The wall round a rotary mower deck's sides and rear must stop thrown stones. Measure x rearward from the cutter's axis, y sideways, depth below the deck top.

- Blades: radius 275, 101.5 deep; their bolts reach 112 and must never ground first.
- Deck plate: welded inside; front lip at x −325.
- Frame walls: y ±292. Gearmotor feet reach in to ±280 from x 141, their cases to ±264 from x 179; the raised deck comes level with both.
- Rear cross tube: x 348.
- Frame rails: above, y 272 to 292, x −318 to 138. At the highest cut they are 26.6 over the deck top, and the 44 kg deck must stop rising within 8.
- Rear rubber flap: four M6, 84 apart, 88 deep.
- 300 a year.

Stones find seams, so the wall is one strip of 3 mm S235, about 1.7 m long, laser cut and folded four times from its ends inward. It is 570 mm wide, which leaves 7 mm to each frame wall and to each blade tip. The rear corners are cut off at 29 degrees from x = 118, so that the raised deck passes the gearmotors.

At 106 mm deep it covers the blades by 4.5 mm. Deeper all round, it would push down grass before the cut. So only two runners along the sides go to 113 mm, 1 mm below the blade bolts, with ramped ends to slide over bumps. The bolt heads sweep back to x = 185. If the runners' full depth stopped at x = 68, short of the front folds, a ridge across the path, or a deck pitched nose-up by half a degree, would meet the bolts first. So the runners go on past these folds at 113 mm, beyond x = 190, and ramp up by x = 220. A hump narrower than the deck can still rise between them, so humpy ground needs a higher cut.

Four lugs stand 19 mm above the top edge, under the rails. At the highest cut they stop the deck after 7.6 mm. Runners and lugs are part of the blank's outline, so they need no welding. The upper front corners are cut back by 35 × 60 mm.

The model, in build123d:

```python
"""Deck skirt. One strip round the sides and the rear, with no seam. On flat ground, level or pitched, its two runners touch before the blade bolts do,
and its four lugs meet the frame rails to end the deck's rise."""

from build123d import *

DECK_SHEET = 3
CLEAR = {3: 3.4, 4: 4.5, 5: 5.5, 6: 6.6, 8: 9, 10: 11, 12: 13.5}  # clearance holes, ISO 273
DECK_HALF, DECK_DEPTH, DECK_REAR, DECK_CORNER, DECK_TAIL = 285, 106, 315, 118, 174  # steel reaches under the blades all round
LIP_X = -325
CHEEK = (35, 60)
RUNNER, RUNNER_END = (30, 7), 220  # ramp and drop; the full depth passes x 190, behind the sweep of the blade bolts
UP_STOP_X, UP_STOP = (-262, 85), (50, 19, 60)  # base, height and flank angle of the lugs that end the float under the side rails
CURTAIN_BOLT_Z = -88
REAR_CURTAIN = (336, 4)
LOW = (Align.CENTER, Align.CENTER, Align.MIN)
X, Y, Z = Vector(1, 0, 0), Vector(0, 1, 0), Vector(0, 0, 1)


def facing(point, way):
    """A place at the point whose z axis runs the given way."""
    return Plane(point, x_dir=Y if abs(way.X) > 0.9 else X, z_dir=way).location


def near(sketch, *points):
    return [sketch.vertices().sort_by_distance((*p, 0))[0] for p in points]


def folded(plane, line, t, r=None):
    """The section of a bent sheet that lies to the left of the line."""
    ways = [(Vector(b) - Vector(a)).normalized() for a, b in zip(line, line[1:])]
    left = [Z.cross(w) for w in ways]
    back = [tuple(Vector(p) + (a + b) * (t / (1 + a.dot(b))))[:2] for p, a, b in zip(line, left[:1] + left, left + left[-1:])]
    with BuildSketch(plane) as section:
        Polygon(*line, *back[::-1], align=None)
        for front, behind, a, b in zip(line[1:], back[1:], ways, ways[1:]):
            outer, inner = (front, behind) if a.cross(b).Z > 0 else (behind, front)
            fillet(near(section, inner), r or t)
            fillet(near(section, outer), (r or t) + t)
    return section.sketch


def drill(points, way, d, depth):
    with Locations(*[facing(p, way) for p in points]):
        Cylinder(d / 2, depth, align=LOW, mode=Mode.SUBTRACT)


DECK_OUTLINE = [(LIP_X, -DECK_HALF), (DECK_CORNER, -DECK_HALF), (DECK_REAR, -DECK_TAIL), (DECK_REAR, DECK_TAIL), (DECK_CORNER, DECK_HALF), (LIP_X, DECK_HALF)]


def curtain_bolts(width, count):
    return [(k + 0.5) * width / count - width / 2 for k in range(count)]


t, (ramp, drop) = DECK_SHEET, RUNNER
low = -DECK_DEPTH - drop
with BuildPart() as part:
    extrude(folded(Plane.XY, DECK_OUTLINE, t), low)
    with BuildSketch(Plane.XZ):  # the upper front corners, the runners' front ramps, and the strip's lower edge behind the runners
        Polygon((LIP_X, -CHEEK[1]), (LIP_X + CHEEK[0], 0), (LIP_X, 0), align=None)
        Polygon((LIP_X, -DECK_DEPTH), (LIP_X, low), (LIP_X + ramp, low), align=None)
        Polygon((RUNNER_END, -DECK_DEPTH), (RUNNER_END, low), (DECK_REAR, low), (DECK_REAR, -DECK_DEPTH), align=None)
    extrude(amount=DECK_HALF, both=True, mode=Mode.SUBTRACT)
    for fold, tail in (DECK_OUTLINE[1:3], DECK_OUTLINE[4:2:-1]):  # the runners' rear ramps, cut square to the sheet
        along = (Vector(tail) - Vector(fold)).normalized()
        ramp_end = Vector(fold) + along * ((RUNNER_END - DECK_CORNER) / along.X) - Z * DECK_DEPTH
        with BuildSketch(Plane(ramp_end, x_dir=along, z_dir=along.cross(Z))):
            Polygon((-ramp, -drop), (t, -drop), (t, 0), (0, 0), align=None)
        extrude(amount=2 * t, both=True, mode=Mode.SUBTRACT)
    for y in (DECK_HALF - t, -DECK_HALF):
        with BuildSketch(Plane.XZ.offset(y)) as lugs:
            with Locations(*[(x, 0) for x in UP_STOP_X]):
                Trapezoid(*UP_STOP, align=(Align.CENTER, Align.MIN))
            fillet(lugs.vertices().group_by(Axis.Y)[-1], t)
        extrude(amount=t)
    drill([(DECK_REAR, y, CURTAIN_BOLT_Z) for y in curtain_bolts(*REAR_CURTAIN)], -X, CLEAR[6], t)

result = part.part
```
